On three link pivots of a palletizing robot, 900 pieces a year, something has to close the open end and hold the bearings' preload. Take the outer face of the last inner bearing ring as zero. The 50 mm pin ends 0.46 mm below it, made up by a shim, and has six M6 threads, 15 mm deep, on a 38 mm circle. The surrounding eye is 96 mm across with a 72 mm bore, and its face stands at 7 mm; a lip seal for a 58 mm track sits in the bore from 1 to 7 mm. The part turns with the pin, while the eye rocks around it through up to 131°. In a crash the bearing pushes it outward with about 20 kN, and flour and splashes must stay out.

One turned piece can clamp the ring, carry the seal and cover the eye. Its spigot is 58 mm across and 9 mm long. The end face presses on the inner ring and the shim, and the outside is the seal's track, so it stays free of paint.

Beyond the spigot a rim of 90 mm, 10 mm thick, covers the 72 mm bore and keeps knocks and direct splashes off the seal. It runs 2 mm clear of the eye's face.

Six M6 screws hold with roughly 9 kN each, 54 kN against the 20 kN of a crash. Their heads lie flush in 6 mm counterbores, with 13 mm of steel below them. An M8 thread goes through the centre; a screw driven in there bears on the pin's end, through the shim, and pushes the cap off. C45 bar is strong enough and cheap to turn.

The part in FreeCAD (millimetres):

```python
"""Pivot cap. Z runs outward from the middle of the eye, which is 50 wide; the inner ring's outer face, the brief's zero, is at Z = 18."""

import math
import FreeCAD as App
import Part
from FreeCAD import Vector


def polar(radius, angle, z=0):
    return Vector(radius * math.cos(math.radians(angle)), radius * math.sin(math.radians(angle)), z)


CLEAR = {3: 3.4, 4: 4.5, 5: 5.5, 6: 6.6, 8: 9, 10: 11, 12: 13.5, 16: 17.5, 20: 22}
SINK = {5: 10, 6: 11, 8: 15, 10: 18, 12: 20, 16: 26, 20: 40}
LINK_BEARING, LINK_SEAL = dict(bore=50, outer=72, width=15), dict(bore=58, outer=72, width=6)  # ISO 355, 32910
EYE_WIDTH = 50
SEAT_DEPTH = 22
CAP_D = 90
CAP_CIRCLE = 38
COVER_THICK = 10


def circle_of(diameter, count, z=0, start=0):
    return [polar(diameter / 2, start + 360 * k / count, z) for k in range(count)]


def tapped(place, d, depth):
    return Part.makeCylinder(d / 2, depth + 2, place - Vector(0, 0, depth + 1))


def cleared(place, d, depth, sink):
    """A clearance hole with its counterbore."""
    hole = Part.makeCylinder(CLEAR[d] / 2, depth + 2, place - Vector(0, 0, depth + 1))
    counterbore = Part.makeCylinder(SINK[d] / 2, sink + 3, place - Vector(0, 0, sink))
    return hole.fuse(counterbore)


def cap_spots(z=0):
    return circle_of(CAP_CIRCLE, 6, z, 30)


SEAL_R = LINK_SEAL["bore"] / 2
CUP_Z = EYE_WIDTH / 2 - SEAT_DEPTH
CONE_Z = CUP_Z + LINK_BEARING["width"]
CAP_FACE = EYE_WIDTH / 2 + 2 + COVER_THICK

spigot = Part.makeCylinder(SEAL_R, CAP_FACE - COVER_THICK - CONE_Z, Vector(0, 0, CONE_Z))
cover = Part.makeCylinder(CAP_D / 2, COVER_THICK, Vector(0, 0, CAP_FACE - COVER_THICK))
piece = spigot.fuse(cover).removeSplitter()

end_rims = [e for e in piece.Edges if min(abs(e.CenterOfMass.z - z) for z in (CONE_Z, CAP_FACE)) < 0.01]
piece = piece.makeChamfer(1, end_rims)

holes = [cleared(place, 6, CAP_FACE - CONE_Z, 6) for place in cap_spots(CAP_FACE)]
holes.append(tapped(Vector(0, 0, CAP_FACE), 8, CAP_FACE - CONE_Z))

result = piece.cut(holes)
Part.show(result)
```
